In a hydraulic motor, this plate closes the front of the rotor chambers and also takes the shaft's inward push. Radii are from the shaft's axis.

- Front: clamped to a housing face 125 mm across, whose O-ring groove lies at 57 mm radius. A needle thrust bearing, 44.5 x 63.4 mm, runs directly on the plate with 4.45 kN.
- Rear: a steel rotor and seven rollers slide on it. The chambers round the rotor reach inward to 23 mm radius, and the rotor's face must seal them from the middle. The stator behind brings its own O-ring.
- A link passes through the middle. Its head, 34.5 mm across, must go through at assembly.
- Seven 9.53 mm bolts on 49 mm radius, evenly spaced; 57 L/min of oil flows beside them, inward of the O-rings.
- Chamber pressure up to 155 bar. Annual need: 10,000.

Both faces are running tracks, one for needles and one for the rotor, so I choose 20MnCr5, case-hardened and ground on both sides. The blank is cut from plate, then turned on rim and bore.

The bore is 35 mm, just enough for the link's 34.5 mm head. Anything wider would come off the rotor's sealing width, which is 23 - 17.5 = 5.5 mm at least.

The bolt openings are oblong, 10 mm wide, and stretched 3 mm inward. Beside the bolts they leave about 37 mm² each, so the oil moves at 3.65 m/s. They end at 54 mm radius, inside the O-ring.

Both neighbours carry the seal grooves, so the faces stay plain and grind in one pass a side. I make the plate 11.5 mm thick, since stiffness against chamber pressure grows with the cube of thickness.

The part in build123d (millimetres):

```python
"""Wear plate."""

from build123d import *

STACK_D, SEAM = 125, 0.5
WEAR_T = 11.5
BOLT_R = 49
SLOT_W, SLOT_INNER_R = 10, 46  # oil passes beside the bolts
WEAR_BORE = 35
ROLLERS = 7
UP = (Align.CENTER, Align.CENTER, Align.MIN)
thickness = WEAR_T
bore = WEAR_BORE
slot = SLOT_W
seam = SEAM

with BuildPart() as plate:
    Cylinder(STACK_D / 2, thickness, align=UP)
    if seam:
        chamfer(plate.edges().filter_by(GeomType.CIRCLE), seam)
    with BuildSketch():
        Circle(bore / 2)
        with PolarLocations((BOLT_R + SLOT_INNER_R) / 2, ROLLERS):
            SlotCenterToCenter(BOLT_R - SLOT_INNER_R, slot)
    extrude(amount=thickness, mode=Mode.SUBTRACT)

result = plate.part
```
